- Pivot pin for the lifting cylinders of a drilling rig's booms.
- The cylinder's eye is 138 mm wide with a 70 mm bore. It sits between two steel plates, each 30 mm thick with a 70 mm bore, whose outer faces are 200 mm apart.
- Largest load: 422 kN at working pressure, and 583 kN when the holding valves open under an outside load.
- The joint turns slowly as the boom moves.
- A fitter must be able to put the pin in and take it out from one side, and nothing may stand far out beyond the plates.
- Water and grit.
- 96 a year.

Bending decides the material. Half the load acts on each plate, 85 mm from the middle, against an eye that spreads it over 138 mm. At 422 kN that gives 10.7 kN·m and 319 MPa in a 69.8 mm shank. At 583 kN it is 441 MPa, which is beyond plain S355. Heat-treated 42CrMo4 bears it. Shear is only 55 MPa at the working load.

The pin is turned, with 0.2 mm of play in its bores, and zinc plated. A head 80 mm across and 5 mm thick stops it on one side. On the other a 67 mm groove takes a standard circlip just beyond the plate, with 4.5 mm of steel behind it. The whole pin is about 212 mm long. Taking off the circlip frees it toward the head's side.

The part in build123d (millimetres):

```python
"""Pin 70x200."""

from build123d import *

Z = Vector(0, 0, 1)
PIN_PLAY = 0.2
PIN_HEAD, CLIP_GAP = 5, 0.3
CIRCLIP = {30: (28.6, 1.5, 2.5), 40: (37.5, 1.75, 4), 50: (47, 2, 4.5), 60: (57, 2, 4.5), 70: (67, 2.5, 4.5)}  # DIN 471: groove, thickness, edge margin


def turned(*points, axis=Z, at=(0, 0, 0), mode=Mode.ADD):
    """Revolves a profile of (diameter, level) about an axis."""
    plane = Plane(at, z_dir=axis)
    revolve(plane * Face(Wire.make_polygon([(d / 2, 0, z) for d, z in points])), Axis(at, axis), mode=mode)


d = 70
grip = 200
bore = 0
grooves = 1

shank, top, (groove, clip, edge) = d - PIN_PLAY, grip / 2, CIRCLIP[d]
width = clip + 0.15
end, *levels = [-top - CLIP_GAP - k * (width + edge) for k in range(grooves, -1, -1)]
cuts = [point for z in levels for point in ((shank, z - width), (groove, z - width), (groove, z), (shank, z))]
with BuildPart() as p:
    turned((bore, end), (shank - 1, end), (shank, end + 0.5), *cuts, (shank, top), (d + 10, top), (d + 10, top + PIN_HEAD), (bore, top + PIN_HEAD))

result = p.part
```
